The operator of a band saw should read the blade's tension on a pressure gauge. Design the body of a small oil-filled cell that sits on the tension rod and carries the full 6 kN.

Zero is its flat face, which presses on a steel disc with a 16.5 mm bore. From the other side comes a hollow stepped piston with the rod inside. Its stem is 23.95 mm in diameter, its head 43.95 mm. Their O-rings sit at 7 and 27 mm. At working tension the step between stem and head is at 22 mm; if oil is lost it may sink by 3 mm. The head's outer face is at 32 mm.

The gauge reads to 100 bar and has a G1/4 thread 8 mm long. The oil is also filled and bled through an M4 screw. The cell sits in the open at the front of the saw, with coolant about. We build 2,000 saws a year.

The stepped bore makes the gauge readable. Between 24 and 44 mm lies a ring of π/4 x (44² - 24²) = 1,068 mm², so 6 kN shows as 56 bar, a little over half of the scale.

The body is turned from C45, 62 mm in diameter and 32 mm long. Both sealing bores are cut in one holding: the piston runs in both at once and would bind if they were out of line. Each has a tapered lead-in 1.5 mm long, so that its edge does not cut the O-ring.

Between them lies an oil room of 28 mm diameter. The gauge's port enters there, where the metal is thick: its thread is 10 mm deep and ends 6 mm before the room. Over the last 2 mm of that depth its top, at 12.5 + 6.58 = 19.08 mm, just breaks through the floor of the 44 mm bore, at 19 mm. The same oil stands on both sides, and the gauge's own 8 mm of thread end where the break begins, so nothing leaks; but the burr must come off before the piston goes in. Beside the 44 mm bore the wall is only 9 mm, ample for 5.6 x 22 / 9 = 14 N/mm².

The M4 bleed hole opens under the piston's head, below its seal. The outside is chromed against coolant.

The part in CadQuery (millimetres):

```python
"""Load cell."""

import cadquery as cq

G14 = 13.16
PORT_FACE = 18
CELL_D = 62
CELL_L = 32
GAUGE_PORT_Z = 12.5
CELL_BORES = (24, 28, 44)
CELL_STEPS = (11, 19)
CELL_BLEED_Z = 21.2
CELL_BLEED_FACE = 10


def cell_bore():
    (stem, room, head), (low, high) = (d / 2 for d in CELL_BORES), CELL_STEPS
    return [(stem, 0), (stem, low - 1.5), (stem + 0.5, low), (room, low), (room, high), (head, high), (head, CELL_L - 1.5), (head + 0.5, CELL_L)]


r = CELL_D / 2
port = cq.Workplane("XZ", origin=(0, r, GAUGE_PORT_Z))
bleed = cq.Workplane("YZ", origin=(-r, 0, CELL_BLEED_Z))

# a ring of oil under the piston leads to the gauge: 6 kN make 56 bar; it is filled and bled at a screw of its own
cell = (
    cq.Workplane("XZ")
    .polyline([(r, 0), (r, CELL_L - 5), (r - 5, CELL_L), *cell_bore()[::-1]])
    .close()
    .revolve(360, (0, 0), (0, 1))
    .cut(port.circle(PORT_FACE / 2).extrude(1))
    .cut(port.circle(G14 / 2).extrude(11))
    .cut(port.circle(3 / 2).extrude(r))
    .cut(bleed.circle(CELL_BLEED_FACE / 2).extrude(1))
    .cut(bleed.circle(4 / 2).extrude(r))
)

result = cell
```
